- Closes the flooded tail of an underwater drone, and comes off to let a 172 mm round housing slide out aft.
- Datum: the drone's axis, at the panel's outer face.
- Four rail ends to screw to, each with an M4 thread, at 67 mm left and right and 70 mm up and down. Their faces lie 22 mm inside the datum face.
- Opening: 148 mm wide, from 88 mm below to 88 mm above the axis. At the sides it widens into a round hatch of 87.5 mm radius. There it runs into the openings of two batteries, 74 mm across and centred 125 mm left and right of the axis, which are drawn out aft with the panel on.
- A vacuum pump's fitting must reach a vent on the housing, 58 mm above the axis, with the panel on.
- Carries a bonded foam block, 104 x 162 x 42 mm, on its inner face; it lifts with about 5 N. In the middle it is notched, 26 mm wide, beyond 46 mm above and below the axis.
- Water must drain at the bottom. Sea water, knocks on deck.
- 30 a year.

The panel carries almost nothing, but it has an odd outline and four long standoffs. Cut from sheet, it would need four loose spacers. Sintered PA12 makes it in one piece, needs no tool for 30 a year and doesn't corrode.

The plate is 3.5 mm thick and 147.4 mm wide, which leaves 0.3 mm a side. Two round wings of 86.9 mm radius fill the hatch with 0.6 mm to spare, and clear the batteries by 1.1 mm. Four bosses, 11.6 mm across, reach in to the rail ends. Each is bored 8 mm wide down to a 4 mm floor, so a short M4 screw clamps close to the rail and its head stays inside the panel.

A 22 mm hole lies in front of the vent. Three slots, 24 x 6 mm, drain the bottom, the lowest centred 76 mm under the axis. The last 9 mm of water, below that slot, seeps out through the 1 mm gap under the panel. The rest of the inner face is flat, for bonding the foam.

The part in CadQuery (millimetres):

```python
"""Tail panel. Nothing is wired to it; the vacuum pump reaches the housing's vent through it.

x runs aft along the drone's axis and z is up; the panel's outer face, the datum, lies at x = 288.
"""

import cadquery as cq

SLOT = 74  # half width of the opening
WALL = 3.5
SEAM = 0.6
TAIL_X = 288
RAIL_X, RAIL_SECTION, RAIL_H = (-20, 266), (14, 12), 70
RAIL_W = SLOT - RAIL_SECTION[0] / 2
RAIL_TOP = RAIL_H + RAIL_SECTION[1] / 2
BEAM_H = RAIL_TOP + RAIL_SECTION[1]
LOG_H = (-94, -160)
HOUSING_D = 172
HATCH_R = HOUSING_D / 2 + 1.5  # the housing's way out aft
VENT_PORT = (0, 58)
PANEL_NOTCH = (26, 46)
CLEAR = {3: 3.4, 4: 4.5, 5: 5.5, 6: 6.6}

TAIL_PANEL_SCREWS = [(side * RAIL_W, level * RAIL_H) for side in (-1, 1) for level in (-1, 1)]

bottom, top = LOG_H[0] + 7, BEAM_H - SEAM
outer = cq.Workplane("YZ", origin=(TAIL_X, 0, 0))

hatch = (
    outer.circle(HATCH_R - SEAM)
    .extrude(-WALL)
    .intersect(outer.rect(2 * HATCH_R, HATCH_R + 10).extrude(-WALL))
)
bosses = (
    cq.Workplane("YZ", origin=(RAIL_X[1], 0, 0))
    .pushPoints(TAIL_PANEL_SCREWS)
    .circle(5.8)
    .extrude(TAIL_X - RAIL_X[1] - 1)
)

panel = (
    outer.moveTo(0, (bottom + top) / 2)
    .rect(2 * SLOT - SEAM, top - bottom)
    .extrude(-WALL)
    .union(hatch)
    .union(bosses)
    .pushPoints(TAIL_PANEL_SCREWS)
    .cboreHole(CLEAR[4], 8, TAIL_X - RAIL_X[1] - 4)
    .pushPoints([VENT_PORT])
    .hole(22)
    .pushPoints([(0, -64 + step) for step in (-12, 0, 12)])
    .slot2D(PANEL_NOTCH[0] - 2, 6)
    .cutBlind(-WALL)
)

result = panel
```
